A benchtop instrument for DNA tests has a plate drawer with a heated cover above it. Both slide on level side tongues between two sheet-steel walls. Design the part that carries one tongue. The same part should fit all four places.

- Walls: inner faces 210 mm apart. Tongues: PBT with 30% glass fibre, 3 mm thick, outer edges 197 mm apart.
- Measured back from the front panel, the drawer's tongue lies from -42 to 318 mm when shut and moves 185 mm forward. The cover's lies from 0 to 138 mm and moves 120 mm back.
- Hold at least 125 mm of tongue in every position.
- Load: freeing a stuck plate presses the drawer down with 220 N, so 110 N a side. The cover is pushed up with 140 N, so 70 N a side.
- Room: 12.7 mm inward from the wall, 5.5 mm below the tongue's underside and 16.8 mm above it.
- Dry running at 15 to 30 °C room temperature; wiped with water and 70% ethanol.
- 4,800 a year.

One constant section serves all four places, so the guide is extruded in acetal, sawn to length and drilled. Acetal slides well without oil and stands the wiping. The glass fibre in the tongues would wear it, so the groove gets a dry PTFE lubricant at assembly.

The groove is 3.4 mm high, which gives the 3 mm tongue 0.4 mm of play. It is 6 mm deep in a 12 mm bar. The tongue enters 5.5 mm and keeps 0.5 mm of side clearance.

At 250 mm long, and starting 4 mm behind the front panel, the bar still holds 129 mm of the open drawer's tongue, and 134 mm of the cover's at either end of its travel.

Below the groove are 4 mm of plastic, which take the drawer's 110 N and stay inside the 5.5 mm allowed. Above it are 10.6 mm, which take the cover's 70 N and also hold the screws. These are 4.2 mm tapping screws, driven through the wall into three 3.3 mm holes at 90 mm pitch. The holes lie evenly about the middle, so a guide turned end for end fits the opposite wall.

The part in OpenSCAD (millimetres):

```openscad
// Guide. x = 0 is the middle of its length, 129 mm behind the front panel;
// y = 0 is the wall's inner face, z = 0 the tongue's underside.

$fn = 96;

GUIDE_L = 250;
GUIDE_W = 12;
GUIDE_H = 18;
GUIDE_LIP = 4;
GROOVE_W = 3.4;
GROOVE_DEEP = 6;
GUIDE_HOLES = [-90, 0, 90];
GUIDE_HOLE_Z = 9;
GUIDE_HOLE_D = 3.3;
eps = 0.01;

module guide() {
    difference() {
        translate([-GUIDE_L / 2, 0, -GUIDE_LIP])
            cube([GUIDE_L, GUIDE_W, GUIDE_H]);

        // groove
        translate([-GUIDE_L / 2 - eps, GUIDE_W - GROOVE_DEEP, 0])
            cube([GUIDE_L + 2 * eps, GROOVE_DEEP + eps, GROOVE_W]);

        // screw holes
        for (x = GUIDE_HOLES)
            translate([x, -eps, GUIDE_HOLE_Z])
                rotate([-90, 0, 0])
                    cylinder(d = GUIDE_HOLE_D, h = GUIDE_W + 2 * eps);
    }
}

guide();
```
